- Left-hand grip of a tug's handle head, 80 a year, used with gloves and in rain.
- Datum: throttle shaft's middle; x to the head's tip, y left, z square to its top.
- Neck: side face at y = 47. Its pocket spans x = −165.3 to −105.7 and z = −41.1 to −20.8, and opens into the hollow neck; a ledge under it reaches in to y = 16. Two 4.2 mm tapping screws come from below at x = −152 and −119, y = 25.
- A 14 mm C45 bar sticks out of the neck to y = 105 at x = −135.5, z = −31.
- The throttle shaft, 10 mm, ends at y = 74. Its outer bearing, 19 × 5 mm, starts at y = 66 and needs a seat here.
- A thumb paddle fills y = 48 to 65. Its wings reach y = 83, outside a 30 mm radius.
- An oval cap, 38 × 24 mm with a 2 mm foot, sits at (−93, 88, 5), facing (0.4, 0.4, 0.8).
- Load: 500 N on the grip, any direction.

A mould doesn't pay for 80 a year, so the loop is printed, in ASA because it stands out in the weather. It prints standing on its rear arm.

The grip starts round the shaft's bearing, sweeps out to about y = 222 and returns to the neck. The front arm has a radius of 16 to 17 mm, which a glove closes round and the paddle's wings clear. Towards the neck the section grows to over 50 mm each way. Between front arm and inner pod about 67 mm stay open for the fingers at y = 130.

A tenon, 59 × 20 mm, fills the neck's pocket and takes both screws. On its own, thin plastic there would be the weak point. A 14.3 mm hole therefore takes the steel bar deep into the loop. The grip's centre line runs up to 180 mm from the bar at the neck's face, so the worst pull in the loop's plane is 500 N × 180 mm, or 90 Nm. The bar could carry that alone at about 334 MPa, just under the 340 MPa at which normalised C45 yields. Being round, it can't keep the loop from turning: 500 N up or down on the front arm, 135 mm from the bar, twists the loop with 68 Nm. That falls on the plastic tenon and the shaft's bearing, and is to be tested too.

The bearing's seat is 5.2 mm deep and bored flat after printing. A 14 mm hole behind it clears the shaft's end. The pod has a dish for the cap. Strength across the layers is to be tested.

The part in CadQuery (millimetres):

```python
"""Left loop."""

import cadquery as cq

B6800 = (10, 19, 5)
HEAD_HALF = 47
PRINT_GAP = 0.2
THROTTLE_HALF = 74
GRIP_Y = 66
BEARING_WAY_D = 14
LOOP_ROWS = [(0, GRIP_Y, 0, 17, 17), (-1, 96, -2, 16, 16), (-5, 130, -9, 16, 16), (-12, 164, -19, 16, 16), (-29, 192, -29, 16, 17),
             (-56, 206, -36, 16, 18), (-87, 205, -39, 17, 20), (-116, 192, -38, 17, 21), (-139, 167, -34, 18, 23),
             (-155, 135, -29, 20, 25), (-163, 100, -25, 23, 27), (-167, 68, -22, 26, 28), (-168, 40, -21, 28, 29)]
POD_ROWS = [(22, -164, -48, -45, 23), (48, -165, -55, -46, 25), (74, -162, -70, -45, 19), (100, -157, -80, -43, 10), (128, -149, -88, -41, 0), (139, -143, -95, -36, -6)]
TENON_X = (-165, -106)
TENON_Y = 16
TENON_Z = (-41, -21)
LOOP_SCREWS, LOOP_SEAT_DEPTH = [(x, 25) for x in (-152, -119)], B6800[2] + PRINT_GAP
LOOP_BAR_AT, LOOP_BAR_D, LOOP_BAR_HALF = (sum(TENON_X) / 2, sum(TENON_Z) / 2), 14, 105
POD_CAP, POD_CAP_AT, POD_CAP_WAY, POD_CAP_SEAT = (19, 12, 6), (-93, 88, 5), (0.4, 0.4, 0.8), 2  # half length, half width, height; place and direction on the left pod


def block(x, y, z):
    """A box between the given ends."""
    size = [abs(b - a) for a, b in (x, y, z)]
    return cq.Workplane("XY").box(*size).translate((sum(x) / 2, sum(y) / 2, sum(z) / 2))


def post(diameter, spot, start, end):
    """A cylinder along y from start to end, at a spot given in x and z."""
    return cq.Workplane("XZ", origin=(0, start, 0)).moveTo(*spot).circle(diameter / 2).extrude(start - end)


ORIGIN = (0, 0)


def rounded_section(plane, width, height, radius):
    sketch = cq.Sketch().rect(width, height).vertices().fillet(radius)
    return sketch.reset().faces().val().outerWire().moved(cq.Location(plane))


def loop_sections():
    points = [cq.Vector(*row[:3]) for row in LOOP_ROWS]
    ways = [cq.Vector(0, 1, 0), *(b - a for a, b in zip(points, points[2:])), cq.Vector(0, -1, 0)]
    sections = []
    for point, way, row in zip(points, ways, LOOP_ROWS):
        plane = cq.Plane(origin=point, xDir=way.cross(cq.Vector(0, 0, 1)), normal=way)
        sections.append(rounded_section(plane, 2 * row[3], 2 * row[4], 0.92 * row[3]))
    return sections


def pod_sections():
    sections = []
    for y, x0, x1, z0, z1 in POD_ROWS:
        plane = cq.Plane(origin=((x0 + x1) / 2, y, (z0 + z1) / 2), xDir=(1, 0, 0), normal=(0, -1, 0))
        sections.append(rounded_section(plane, x1 - x0, z1 - z0, 0.36 * (z1 - z0)))
    return sections


def pod_plane():
    """The floor of the dish in which a pod's cap sits."""
    way = cq.Vector(*POD_CAP_WAY)
    return cq.Plane(origin=POD_CAP_AT, xDir=cq.Vector(0, 1, 0).cross(way), normal=way)


def make_left_loop():
    # A piece of its own with a tenon, since the whole head is wider than the printer
    loop = cq.Workplane(obj=cq.Solid.makeLoft(loop_sections()))
    pod = cq.Workplane(obj=cq.Solid.makeLoft(pod_sections()))
    head_side = block((-300, 100), (-50, HEAD_HALF + PRINT_GAP), (-150, 150))
    dish = (
        cq.Workplane(pod_plane())
        .ellipse(POD_CAP[0] + 1, POD_CAP[1] + 1)
        .workplane(offset=12)
        .ellipse(POD_CAP[0] + 8, POD_CAP[1] + 8)
        .loft()
    )
    cap_seat = (
        cq.Workplane(pod_plane())
        .ellipse(POD_CAP[0] + PRINT_GAP, POD_CAP[1] + PRINT_GAP)
        .extrude(-POD_CAP_SEAT)
    )
    screws = (
        cq.Workplane("XY", origin=(0, 0, TENON_Z[0]))
        .pushPoints(LOOP_SCREWS)
        .circle(3.4 / 2)
        .extrude(TENON_Z[1] - TENON_Z[0])
    )
    return (
        loop.union(pod)
        .cut(head_side)
        .cut(dish)
        .cut(cap_seat)
        .cut(post(B6800[1], ORIGIN, GRIP_Y, GRIP_Y + LOOP_SEAT_DEPTH))
        .cut(post(BEARING_WAY_D, ORIGIN, GRIP_Y, THROTTLE_HALF + 4))
        .union(block(TENON_X, (TENON_Y, HEAD_HALF + PRINT_GAP), TENON_Z))
        .cut(post(LOOP_BAR_D + 0.3, LOOP_BAR_AT, TENON_Y, LOOP_BAR_HALF + 0.4))
        .cut(screws)
    )


result = make_left_loop()
```
